A mechanical figure's foot rides on a pedal that goes round at 23 rpm. This crank joins the pedal's pin to the drive shaft, in full view among polished brass.

Taking the shaft's axis as datum, with the shaft level:

- The shaft is 8 mm in diameter, with a flat 6 mm long and 0.5 mm deep that faces up in the position described here. Its middle is 5 mm from the sleeve that the crank stops against. The shaft ends 18 mm from that sleeve.
- The pedal pin is parallel to the shaft, 20 mm from it, 45° short of straight down. Its seat is 6.03 mm in diameter and 10 mm long.
- A ball ornament with an M5 stud, 8 mm long, hangs straight down. Its shoulder, 8.5 mm across, is 14 mm below the axis.
- In a jam the foot pushes 107 N on the pin, 66 mm from the middle of the pin's seat.

Three cranks a year; occasional damp.

The foot acts far out on the pin, so the pin's seat decides the thickness. The moment is 107 × 66 = 7.1 N m. Over a 10 mm seat of 6 mm diameter the peak pressure is about 6 × 7,100 / (6 × 10²) = 71 MPa. A 5 mm plate would see four times that, which leaves the brass no reserve.

So the crank is a flat piece of 10 mm C260, laser-cut. A 20 mm round boss surrounds the shaft, and a 14 mm wide arm runs to the pin. Through the pin's hole that arm sees about 53 MPa.

Bores of 8 and 6 mm are reamed, the smaller for a press fit. An M4 set screw enters from the top of the boss and bears on the shaft's flat, which drives without slip. A square 14 mm wide foot below gives the ornament a flat shoulder and an M5 thread. As the laser leaves it, that flat ends at the arm, 4.1 mm from the thread's axis, where the ornament needs 4.25 mm: it would catch on the arm 0.15 mm before it seats. The seat is therefore spot-faced 9 mm across, level at 14 mm below the shaft's axis. The crank is polished and lacquered.

The part in OpenSCAD (millimetres):

```openscad
// Crank. The shaft's axis is z, up is +y, and the face against the sleeve is z = 0.

$fn = 96;
eps = 0.01;

CRANK_T = 10;
CRANK_THROW = 20;
PEDAL_ANGLE = 225;

CRANK_BOSS = 10;
WEIGHT_SEAT = 14;
WEIGHT_SPOT_FACE = 9;  // across, for the ornament's shoulder of 8.5

pin = CRANK_THROW * [cos(PEDAL_ANGLE), sin(PEDAL_ANGLE)];

// A round-ended bar.
module link(a, b, width) {
    hull()
        for (p = [a, b])
            translate(p) circle(d = width);
}

// A hole from height y at mid-thickness, running up (+y) or down (-y).
module drill(y, d, depth, up = true) {
    translate([0, y, CRANK_T / 2])
        rotate([up ? -90 : 90, 0, 0])
            translate([0, 0, -eps])
                cylinder(d = d, h = depth + eps);
}

difference() {
    linear_extrude(CRANK_T)
        difference() {
            union() {
                circle(CRANK_BOSS);
                link([0, 0], pin, 14);
                translate([-7, -WEIGHT_SEAT]) square([14, WEIGHT_SEAT]);
            }
            circle(d = 8);
            translate(pin) circle(d = 6);
        }
    drill(CRANK_BOSS, 4, CRANK_BOSS, up = false);
    drill(-WEIGHT_SEAT - 1, WEIGHT_SPOT_FACE, 1);  // takes the arm's edge down to the seat
    drill(-WEIGHT_SEAT, 5, WEIGHT_SEAT);
}
```
